Four small lasers draw warning lines on the floor round a mobile robot. Each needs a mount inside the robot's sensor slot.

Datum: the point on the slot's floor straight below the laser's pivot.

- Laser: 16 × 16 × 44 mm, 25 g, with one M4 thread in its side, 8 mm from its axis and 36 mm from its front end.
- The pivot is 59.5 mm above the floor. The beam points outward and 45° down, and its angle must be adjustable at assembly.
- The floor has an M4 thread 24 mm to the side.
- Outward, a wall stands 12 mm away; the laser's nose passes through a window in it, 20 mm wide and reaching 63.5 mm above the floor. Inward, the floor ends at 17 mm.
- The slot's ceiling is 82 mm up.
- The angle must hold while the robot drives over joints in the floor.

Four are fitted to each robot, so 800 are needed a year.

The laser has one thread in its side, and the floor has one beside it. An upright with a foot joins the two with a single bend. I use 2 mm 5052, laser-cut, bent and powder coated.

The upright's face lies 8 mm from the laser's axis, flat against its side. One M4 screw through a 4.5 mm hole is both pivot and clamp: loosen it, tip the laser to 45° and tighten. The laser weighs 25 g, so friction under one screw holds the angle.

The strip is 20 mm wide, which leaves 2 mm to the outer wall and keeps it on the floor's narrow rim. It rises 9 mm past the pivot, to 68.5 mm, well under the ceiling. The foot runs out sideways, 9 mm past its own 4.5 mm hole, so a driver reaches that screw beside the laser.

The model, in CadQuery:

```python
"""Projector bracket."""

import math
import cadquery as cq

CLEAR = {3: 3.4, 4: 4.5, 5: 5.5, 6: 6.6, 8: 9}
SKIN = 2  # the sheet's thickness
SLOT_Z = 387
PROJECTOR = (16, 44)
PROJECTOR_Z = 421
PROJECTOR_DIP = 45
PROJECTOR_PIVOT = 36
PROJECTOR_RISE = PROJECTOR_Z - SLOT_Z + PROJECTOR_PIVOT * math.sin(math.radians(PROJECTOR_DIP))
PROJECTOR_FOOT = 24

wall = PROJECTOR[0] / 2
top = PROJECTOR_RISE + 9
end = PROJECTOR_FOOT + 9

bracket = (
    cq.Workplane("XZ")
    .polyline([(wall, 0), (end, 0), (end, SKIN), (wall + SKIN, SKIN), (wall + SKIN, top), (wall, top)])
    .close()
    .extrude(10, both=True)
    # the bend, inside and outside
    .edges(cq.selectors.NearestToPointSelector((wall + SKIN, 0, SKIN)))
    .fillet(SKIN)
    .edges(cq.selectors.NearestToPointSelector((wall, 0, 0)))
    .fillet(2 * SKIN)
    # the screw holes in the foot and the wall
    .faces("<Z")
    .workplane(origin=(PROJECTOR_FOOT, 0, 0))
    .hole(CLEAR[4])
    .faces("<X")
    .workplane(origin=(0, 0, PROJECTOR_RISE))
    .hole(CLEAR[4])
)

result = bracket
```
